- Upper shell of a bench moisture balance: it covers mains parts, holds the screen and carries the drying chamber with its lid, under 2 kg.
- Datum: bench level, 100 mm in front of the weighing axis.
- Base tray: 218 wide, y = −112 to 224, rim 41 high. Four 2.9 tapping screws come up at (±95, 20) and (±95, 140), from faces 39 high.
- Chamber: stands on a flat face 89 high; four 2.9 tapping screws at (±68, 36) and (±68, 164).
- An 8 mm post moves on the weighing axis; keep 2 mm clear.
- Weighing cell's cover, under the deck: top 75 high, with a 12 mm hole for the post.
- Screen: 126 × 72 × 8, tilted 20° to the user, window centre at y = −57, 69 high.
- Bubble level: 13 across and 7 thick, at (−75, −92), underside 45 high, seen from above.
- Rear: panel 152 wide and up to 80 high, at y = 220.
- Two 10 mm cord grips at (±28, 208), for a 1.8 mm wall.
- Cooling air must pass up into the chamber's underside; liquid spilt there must not come down.
- Up to 70 °C; flame-retardant.

Console, deck and skirt make one moulding, in flame-retardant PC-ABS that stands the 70 °C. Walls are 2.5 mm.

The four pillars on the base reach from the deck down to 39 mm. Solid, they would sink and warp, so they are cored from above and keep only 9 mm of screw hole at the foot.

Spills decide the deck. The 36 × 50 mm air window and both cord-grip seats stand on kerbs that reach 6 mm above it. Round the weighing axis a collar, bored 12 mm at its narrowest, rises as high and also runs down below the deck.

The console slopes at 20°, with a 0.5 mm recess for an overlay round the screen. Four bosses behind it take a bracket that backs the screen. The rear wall is open for the panel, and two hollow buffers beside it meet a wall before the rest of the shell does.

The part in FreeCAD (millimetres):

```python
"""Housing."""

import math

import FreeCAD as App
import Part
from FreeCAD import Vector

WALL, DRAFT = 2.5, 1
PILOT = 2.35
PAN_Y = 100


def both(*spots):
    return [(side * x, y) for x, y in spots for side in (-1, 1)]


def tan(degrees):
    return math.tan(math.radians(degrees))


BASE_RIM = 41
BOSS_Z = 39
HOUSING_HALF, DECK_FRONT, DECK_REAR, DECK_R, DECK_Z, SKIRT_Z = 112.5, -5.5, 228, 33, 89, 20
SKIRT = [(-125, 37), (-70, 33), (-4, 27.5), (8, 36), (130, 36), (195, 27), (255, 27)]
SLOPE, CHEEK_W, CHEEK_H, NOSE = 20, 12, 8, -116
CONSOLE = App.Placement(Vector(0, -59, 68.5), App.Rotation(Vector(1, 0, 0), SLOPE))
CONSOLE_UP = Vector(0, -math.sin(math.radians(SLOPE)), math.cos(math.radians(SLOPE)))
OVERLAY_T, WINDOW_W, WINDOW_H, WINDOW_V = 0.5, 112, 60, 2.5
LEVEL = (-75, -92)
LEVEL_Z = 45
LEVEL_WELL = 13.9
HOUSING_SCREWS, HOUSING_PILOT = both((95, 20), (95, 140)), 9  # driven from under the base, so that all above it lifts off as one
SCREEN_T = 8
BRACKET_BENDS = (-93.5, -17)
BRACKET_SCREWS = both((40, -98), (40, -9))
AIR_WINDOW, KERB_Z = (-50, -14, 28, 78), DECK_Z + 6  # roofed by the chamber's floor, at the far end from the fan and the mains inlet
SPRUE_PAD = (0, 40)  # the sprue is clipped on it
SURROUND_SCREWS = both((68, 36), (68, 164))
COLLAR_D = 16
COLLAR_BORE = 12
BUSH_D = 10
BUSH_FLATS = 9
BUSH_PANEL = 1.8
DECK_BUSHES = both((28, 208))
COVER_TOP = 75
PANEL_Y = 220.5
PANEL_T = 2
PANEL_HALF = 76
PANEL_TOP = 80
PORT_HALF = 66
PORT_TOP = 76


def under_console(y, depth):
    """Height of the plane that lies depth under the console's face."""
    return CONSOLE.Base.z + (y - CONSOLE.Base.y) * tan(SLOPE) - depth / CONSOLE_UP.z


BRACKET_Z = [under_console(y, WALL + SCREEN_T) for y in BRACKET_BENDS]


def pegs(spots, d, z0, z1, draft=DRAFT):
    """Round bosses or cored holes, d across at z0 and narrowing toward z1."""
    length = abs(z1 - z0)
    way = Vector(0, 0, 1 if z1 > z0 else -1)
    if draft:
        return [Part.makeCone(d / 2, d / 2 - length * tan(draft), length, Vector(x, y, z0), way) for x, y in spots]
    return [Part.makeCylinder(d / 2, length, Vector(x, y, z0), way) for x, y in spots]


def rounded(corners, radii):
    """A closed wire along the corners, each rounded by its own radius."""
    bends = []
    for i, (corner, r) in enumerate(zip(corners, radii)):
        back = (corners[i - 1] - corner).normalize()
        ahead = (corners[(i + 1) % len(corners)] - corner).normalize()
        half = back.getAngle(ahead) / 2
        reach = r / math.tan(half)
        middle = corner + (back + ahead).normalize() * (r / math.sin(half) - r)
        bends.append((corner + back * reach, middle, corner + ahead * reach))
    edges = []
    for i, (start, middle, end) in enumerate(bends):
        if radii[i] > 0:
            edges.append(Part.Arc(start, middle, end).toShape())
        edges.append(Part.LineSegment(end, bends[(i + 1) % len(bends)][0]).toShape())
    return Part.Wire(edges)


def plan(x0, x1, y0, y1, front_r=0, rear_r=None, z=0):
    """A rectangle with round corners."""
    front_r, rear_r = max(front_r, 0), max(front_r if rear_r is None else rear_r, 0)
    corners = [Vector(x0, y0, z), Vector(x1, y0, z), Vector(x1, y1, z), Vector(x0, y1, z)]
    return rounded(corners, [front_r, front_r, rear_r, rear_r])


def prism(x0, x1, y0, y1, z0, z1, front_r=0, rear_r=None, draft=DRAFT):
    """The plan at z0, narrowing by the draft toward z1."""
    if rear_r is None:
        rear_r = front_r
    t = abs(z1 - z0) * tan(draft)
    start = plan(x0, x1, y0, y1, front_r, rear_r, z0)
    end = plan(x0 + t, x1 - t, y0 + t, y1 - t, front_r - t, rear_r - t, z1)
    return Part.makeLoft([start, end], True, True)


def slot(length, width, y, z):
    r = width / 2
    x = length / 2 - r
    return Part.Wire([
        Part.Arc(Vector(x, y - r, z), Vector(x + r, y, z), Vector(x, y + r, z)).toShape(),
        Part.LineSegment(Vector(x, y + r, z), Vector(-x, y + r, z)).toShape(),
        Part.Arc(Vector(-x, y + r, z), Vector(-x - r, y, z), Vector(-x, y - r, z)).toShape(),
        Part.LineSegment(Vector(-x, y - r, z), Vector(x, y - r, z)).toShape(),
    ])


def flatted(spot, d, flats, z0, z1):
    x, y = spot
    rod = Part.makeCylinder(d / 2, z1 - z0, Vector(x, y, z0))
    return rod.common(Part.makeBox(flats, d + 2, z1 - z0, Vector(x - flats / 2, y - d / 2 - 1, z0)))


def bowed(rear, middle, front, rear_r, front_r):
    """A symmetric outline with bowed sides, straight ends and round corners."""
    side = Part.Circle(Vector(*rear), Vector(*middle), Vector(*front))
    hub, radius = side.Center, side.Radius

    def corner(y, r, way):
        """Points of the corner's arc, from the straight end to the bowed side."""
        cy = y - way * r
        center = Vector(hub.x + math.sqrt((radius - r) ** 2 - (cy - hub.y) ** 2), cy, 0)
        outward = (center - hub).normalize()
        halfway = (outward + Vector(0, way, 0)).normalize()
        return [center + Vector(0, way * r, 0), center + halfway * r, center + outward * r]

    def flip(p):
        return Vector(-p.x, p.y, p.z)

    f0, f1, f2 = corner(front[1], front_r, -1)
    r0, r1, r2 = corner(rear[1], rear_r, 1)
    m = Vector(*middle)
    return Part.Wire([
        Part.Arc(f0, f1, f2).toShape(),
        Part.Arc(f2, m, r2).toShape(),
        Part.Arc(r2, r1, r0).toShape(),
        Part.LineSegment(r0, flip(r0)).toShape(),
        Part.Arc(flip(r0), flip(r1), flip(r2)).toShape(),
        Part.Arc(flip(r2), flip(m), flip(f2)).toShape(),
        Part.Arc(flip(f2), flip(f1), flip(f0)).toShape(),
        Part.LineSegment(flip(f0), f0).toShape(),
    ])


def console_outline(inset, rear):
    """The console seen square to its face; inset 0 is the foot of its cheeks."""
    front = (NOSE - CONSOLE.Base.y) / CONSOLE_UP.z + inset
    return bowed((110.7 - inset, rear), (108.5 - inset, 0), (93.5 - inset * 0.75, front), 3, max(17 - inset, 3))


def housing_body(inset):
    rows = [(70, inset - 1.2, 68), (CHEEK_H + inset * 0.55, inset, 67), (inset / CONSOLE_UP.z, CHEEK_W + inset * 0.3, 49 - inset * 0.3)]
    outlines = []
    for drop, e, rear in rows:
        outline = console_outline(e, rear)
        outline.Placement = App.Placement(CONSOLE.Base - Vector(0, 0, drop), CONSOLE.Rotation)
        outlines.append(outline)
    console = Part.makeLoft(outlines, True, True)
    if not inset:
        level = []
        for e in console.Edges:
            heights = [(v.Point - CONSOLE.Base).dot(CONSOLE_UP) for v in e.Vertexes]
            if max(heights) - min(heights) < 1e-3 and min(heights) > -30:
                level.append(e)
        console = console.makeFillet(2.5, level)
    top = DECK_Z - inset
    body = prism(inset - HOUSING_HALF, HOUSING_HALF - inset, DECK_FRONT + inset, DECK_REAR - inset, SKIRT_Z, top, 5.5 - inset, DECK_R - inset)
    body = body.makeFillet(3.5 - inset, [e for e in body.Edges if e.CenterOfMass.z > top - 0.1])
    return body.fuse(console)


def housing_skirt():
    """All that lies under a side view line of (y, z) corners."""
    line = [(SKIRT[0][0], -60), (SKIRT[-1][0], -60), *SKIRT[::-1]]
    side = rounded([Vector(-200, y, z) for y, z in line], [0, 0, 0, 100, 250, 12, 6, 300, 0])
    return Part.Face(side).extrude(Vector(400, 0, 0))


def horns(inset):
    """Two hollow buffers that meet a wall before the rest of the shell does; a straight mains plug stands out farther."""
    top = 58 - inset
    horn = prism(84 + inset, 105 - inset, 200, 249 - inset, SKIRT_Z, top, 0, 7 - inset)
    horn = horn.makeFillet(5 - inset, [e for e in horn.Edges if e.CenterOfMass.z > top - 0.1 and e.CenterOfMass.y > 201])
    return [horn, horn.mirror(Vector(0, 0, 0), Vector(1, 0, 0))]


def horn_hollows():
    corners = pegs(both((HOUSING_HALF - DECK_R, DECK_REAR - DECK_R)), 2 * DECK_R + 1.6, 60, SKIRT_Z, 0.5)
    return [horn.cut(corners) for horn in horns(WALL)]


def housing_port():
    return prism(-PORT_HALF - 1, PORT_HALF + 1, DECK_REAR - 8, DECK_REAR + 4, SKIRT_Z, PORT_TOP)


def overlay_outline(grow=0):
    return bowed((97.3 + grow, 44 + grow), (93.5 + grow, 0), (82 + grow, -44 - grow), 3 + grow, 3 + grow)


def housing_wells():
    """Blind hollows that open upward: in the pillars, and the level's well."""
    return [
        *pegs(HOUSING_SCREWS, 8.2, DECK_Z + 1, BOSS_Z + HOUSING_PILOT + WALL, 0.7),
        *pegs([LEVEL], LEVEL_WELL, LEVEL_Z + 17, LEVEL_Z),
    ]


def housing_sleeves(wall):
    return [
        *pegs(HOUSING_SCREWS, 8.2 + 2 * wall, DECK_Z - 1, BOSS_Z + HOUSING_PILOT + WALL - wall, 0.7),
        *pegs([LEVEL], LEVEL_WELL + 2 * wall, LEVEL_Z + 17, LEVEL_Z - wall),
    ]


def deck_kerbs(wall):
    """The air window and the seats of the cord grips rise above what is spilt on the deck."""
    (x0, x1, y0, y1), low = AIR_WINDOW, DECK_Z - WALL + wall / 2
    kerbs = [prism(x0 - wall, x1 + wall, y0 - wall, y1 + wall, low, KERB_Z, 4 + wall)]
    for spots, d in ((DECK_BUSHES, 16), ([SPRUE_PAD], 6)):
        kerbs += pegs(spots, d + 2 * wall, low, KERB_Z - BUSH_PANEL * (1 - wall / 2))
    return kerbs


PANEL_IN = PANEL_Y - PANEL_T

# bosses, collar and the ribs that stand on the base's rim
inner = housing_sleeves(2)
inner += pegs(HOUSING_SCREWS, 6.8, BOSS_Z + HOUSING_PILOT + 1, BOSS_Z)
inner += pegs(SURROUND_SCREWS, 6.6, DECK_Z - 1, DECK_Z - 10)
inner += pegs([(0, PAN_Y)], COLLAR_D, DECK_Z - 1, COVER_TOP + 0.3)
for spots, z in zip((BRACKET_SCREWS[:2], BRACKET_SCREWS[2:]), BRACKET_Z):
    inner += pegs(spots, 6.6, z + 14, z)
for x, y in both((60, NOSE + 2), (76, DECK_REAR - 4)):
    inner.append(prism(x - 0.9, x + 0.9, y - 6 * (y < 0) - 2 * (y > 0), y + 6, BASE_RIM + 20 + 27 * (y > 0), BASE_RIM, draft=0.5))
for x, y in both((PANEL_HALF - 4, PANEL_IN - 1)):  # back the rear panel against a plug's push
    inner.append(prism(x - 0.9, x + 0.9, y - 9, y, DECK_Z - 1, PANEL_TOP - 6, draft=0.5))
inner = inner[0].multiFuse(inner[1:]).common(housing_body(1))

housing = housing_body(0).fuse(horns(0))
housing = housing.cut(horn_hollows()).cut(housing_body(WALL))
housing = housing.cut(housing_skirt())
housing = housing.fuse(inner)
# where the round bosses meet the underside of the deck
roots = [
    e for e in housing.Edges
    if len(e.Vertexes) == 1 and isinstance(e.Curve, Part.Circle) and abs(e.Curve.Center.z - (DECK_Z - WALL)) < 1e-3
]
housing = housing.makeFillet(0.8, roots)
housing = housing.cut([housing_port(), *housing_wells()])

sunk = App.Placement(CONSOLE.Base - CONSOLE_UP * OVERLAY_T, CONSOLE.Rotation)
overlay = Part.Face(overlay_outline(0.2))
overlay.Placement = sunk
housing = housing.cut(overlay.extrude(Vector(0, 0, 3)))
window = Part.Face(plan(-WINDOW_W / 2 - 3, WINDOW_W / 2 + 3, WINDOW_V - WINDOW_H / 2 - 2.5, WINDOW_V + WINDOW_H / 2 + 3.3, 1.5))
window.Placement = sunk
housing = housing.cut(window.extrude(Vector(0, 0, -2.6)))

# finger dent in the nose
dent_z = under_console(NOSE + 9, 2.6)
taper = 2 * (58 - dent_z) * tan(12)
dent = Part.makeLoft([slot(74, 16, NOSE + 3, 58), slot(74 - taper, 16 - taper, NOSE + 3, dent_z)], True, True)
housing = housing.cut(dent)

housing = housing.fuse(deck_kerbs(2) + pegs([(0, PAN_Y)], COLLAR_D + 0.3, DECK_Z - 1, KERB_Z))
housing = housing.cut(deck_kerbs(0))
housing = housing.cut([flatted(spot, BUSH_D, BUSH_FLATS, DECK_Z, KERB_Z) for spot in DECK_BUSHES])
housing = housing.cut(pegs([(0, PAN_Y)], COLLAR_BORE + 0.5, COVER_TOP, KERB_Z, 0.6))
housing = housing.cut(pegs(HOUSING_SCREWS, PILOT + 0.05, BOSS_Z, BOSS_Z + HOUSING_PILOT, 0.5))
housing = housing.cut(pegs(SURROUND_SCREWS, PILOT, DECK_Z, DECK_Z - 8.5, 0))
for spots, z in zip((BRACKET_SCREWS[:2], BRACKET_SCREWS[2:]), BRACKET_Z):
    housing = housing.cut(pegs(spots, PILOT + 0.05, z, min(z + HOUSING_PILOT, under_console(spots[0][1], 1.9)), 0.5))

result = housing.removeSplitter()
Part.show(result)
```
